Background: in a robot joint, a magnetic ring turns with the motor shaft under a sensor board. A second, smaller ring turns slowly inside it on a cable tube. The part carries the first ring and steadies the tube. Datum: the rings' reading face, z toward the board.

- Shaft: 24.98 mm seat from a shoulder at z = −17.5 to z = −12.
- Motor ring: 41 x 56 x 2.5 mm, glued, top at z = 0.
- Tube bearing: 20 x 27 x 4 mm, from z = −11.5.
- Inner ring: 22 mm foot on the tube bearing's inner ring at z = −7.5, 28 mm hub from z = −7, 35 mm disc from z = −2 to 0. A key must reach its set screw from the side at z = −4.8.
- Fixed parts: a steel screen with a 35 mm bore, up to z = −16.6; pillars and screw heads leave 58 mm free above it.
- 3,030 rpm; removable for brake changes.
- 1,200 a year.

Any runout between shaft, ring and bearing shows up as an angle error, so all three seats are turned in one chucking, from 6061-T6 bar.

The hub stops on the shaft's shoulder, which fixes its height, and an M3 set screw locks it, so it comes off for a brake change. The neck is 33 mm across. That gives the 4 mm long set screw a 4 mm wall and leaves 1 mm of air in the screen's bore.

Above the neck a 56 mm disc backs the magnetic ring over its full width and clears the pillars. A 40.95 mm rim centres the ring and ends 1 mm below the reading face.

Inside, the bore steps from 25 mm for the shaft to 27.02 for the bearing, then to 30 and 37 mm to clear the slow ring's hub and disc by 1 mm all round. A 3 mm cross hole at z = −4.8 lets the key through to that ring's screw.

The part in build123d (millimetres):

```python
"""Heavy encoder hub."""

from dataclasses import dataclass
from build123d import *

PITCH = {3: 0.5, 4: 0.7, 5: 0.8, 6: 1, 8: 1.25, 10: 1.5, 12: 1.75}
BOND = 0.05  # off a bonded seat
BEARING_PLAY = 0.02  # of an encoder's hub or bearing, which slides on or is set in retaining compound
EDGE = 0.5  # lead-in chamfer, and the break on edges that a hand meets
MOTOR_RING, MOTOR_RING_T = (41, 56), 2.5
OUTPUT_RING_D = 35
HUB_FOOT, HUB_BEARING, HUB_DISC = -17.5, -11.5, -8.5  # the encoder hub, from the reading face
HUB_SCREW, RING_SCREW, SET_SCREW = -14.5, -4.8, 4  # heights of the two M3 set screws, and their length
TUBE_BEARING_W = 4


@dataclass(frozen=True)
class Board:
    name: str
    d: float
    bore: float
    notches: tuple  # cable ways past it: angle, inner radius, width


HEAVY_BOARD = Board("Heavy drive board", 96, 19.5, ((0, 36, 14), (180, 38, 18)))


@dataclass(frozen=True)
class WaveSpring:
    """Stock preload washer for a bearing's bore, with three waves."""
    outside: float
    inside: float
    sheet: float
    free: float
    fitted: float
    newtons: float


@dataclass(frozen=True)
class Shafting:
    """What sits along a rotor shaft."""
    name: str
    bearing: str
    journal: float
    bearing_d: float
    seal_d: float
    drive_d: float  # seats of the wave generator and the brake disc
    flats: float
    groove: tuple  # DIN 471: diameter, clip thickness
    journal_groove: tuple  # the same, at the front bearing
    nose: float
    nose_tip: float  # small end of its cone
    nose_seal: tuple  # outside, width
    bore: float
    tube: tuple  # outside, inside
    tube_end: tuple  # diameter of both ends, length of the seat in the flange
    tube_bearing: tuple  # number, outside
    brake: tuple  # diameter, length, bolt circle
    brake_screw: int  # length
    board: Board
    spring: WaveSpring
    grams: dict


HEAVY = Shafting("Heavy", "6806", 30, 42, 37, 28, 26, (26.6, 1.5), (28.6, 1.5), 25, 22.5, (32, 4), 21, (20, 16), (18, 9), ("6704", 27), (70, 18, 64), 28, HEAVY_BOARD,
                 WaveSpring(41.6, 35, 0.5, 4, 2, 75), dict(bearing=25, tube_bearing=6, brake=340, disc=30, ring=21, spring=1.6, clip=3.2))
DOWN = (Align.CENTER, Align.CENTER, Align.MAX)


def stepped(start, steps, inside=False, edge=EDGE):
    """A turned outline (radius, z) from steps (diameter, up to z), with its outer corners chamfered."""
    way, line, z0 = (-1 if inside else 1), [], start
    for k, (d, z1) in enumerate(steps):
        rises = [way * (d - steps[n][0]) / 2 if 0 <= n < len(steps) else 2 * edge for n in (k - 1, k + 1)]
        low, high = (min(edge, round(0.6 * rise, 1)) for rise in rises)
        line += [(d / 2 - way * low, z0), (d / 2, z0 + low)] if low > 0 else [(d / 2, z0)]
        line += [(d / 2, z1 - high), (d / 2 - way * high, z1)] if high > 0 else [(d / 2, z1)]
        z0 = z1
    return line


def half_section(outer, inner=None):
    """The sketch between two outlines that a revolve about Z takes."""
    with BuildSketch(Plane.XZ) as section:
        Polygon(*outer, *reversed(inner or [(0, outer[0][1]), (0, outer[-1][1])]), align=None)
    return section.sketch


@dataclass(frozen=True)
class Holes:
    """Like holes that go into a face: "drill", "tap", "ream", or "sink" with a flat bottom."""
    kind: str
    d: float
    face: Plane
    spots: list
    depth: float
    blind: bool = False
    point: int = 140  # of the drill
    fine: float = 0  # pitch, if it isn't the coarse one
    edge: float = 0  # chamfer of a mouth that lies open to the hand

    pitch = property(lambda h: h.fine or PITCH.get(h.d, 0))
    core = property(lambda h: h.d - {"tap": h.pitch, "ream": 0.1}.get(h.kind, 0))
    run_on = property(lambda h: {"tap": 1.5 * h.pitch, "ream": 0.6}.get(h.kind, 0))


def drill(*patterns):
    """Cuts the holes from the part that is being built."""
    for holes in patterns:
        with Locations(*[holes.face.location * Pos(*spot) for spot in holes.spots]):
            Cylinder(holes.d / 2, holes.depth, align=DOWN, mode=Mode.SUBTRACT)
            if holes.blind and holes.run_on:
                Cylinder(holes.core / 2, holes.depth + holes.run_on, align=DOWN, mode=Mode.SUBTRACT)
            if holes.edge:
                Cone(holes.d / 2, holes.d / 2 + holes.edge, holes.edge, align=DOWN, mode=Mode.SUBTRACT)


def far_side(radius, z):
    """The face at x = -radius that looks toward -x, with its origin at height z."""
    return Plane((-radius, 0, z), x_dir=(0, 0, 1), z_dir=(-1, 0, 0))


def encoder_hub_outlines(s):
    """It stops on the shaft's last shoulder, carries the motor's ring, and holds the bearing that steadies the cable tube."""
    rim = 1.5 - MOTOR_RING_T
    return (stepped(HUB_FOOT, [(s.nose + 2 * SET_SCREW, HUB_DISC), (MOTOR_RING[1], -MOTOR_RING_T), (MOTOR_RING[0] - BOND, rim)], edge=0.3),
            stepped(HUB_FOOT, [(s.nose, HUB_BEARING), (s.tube_bearing[1] + BEARING_PLAY, HUB_BEARING + TUBE_BEARING_W),
                               (s.tube[0] + 2 * SET_SCREW + 2, -MOTOR_RING_T), (OUTPUT_RING_D + 2, rim)], True, 0.3))


def encoder_hub_holes(s):
    """Its own set screw, and the key's way to that of the output ring."""
    return [Holes("tap", 3, far_side(s.nose / 2 + SET_SCREW, HUB_SCREW), [(0, 0)], SET_SCREW + 0.5),
            Holes("drill", 3, far_side(MOTOR_RING[1] / 2, RING_SCREW), [(0, 0)], (MOTOR_RING[1] - s.tube[0]) / 2 - SET_SCREW)]


s = HEAVY

with BuildPart() as hub:
    revolve(half_section(*encoder_hub_outlines(s)), Axis.Z)
    drill(*encoder_hub_holes(s))

result = hub.part
```
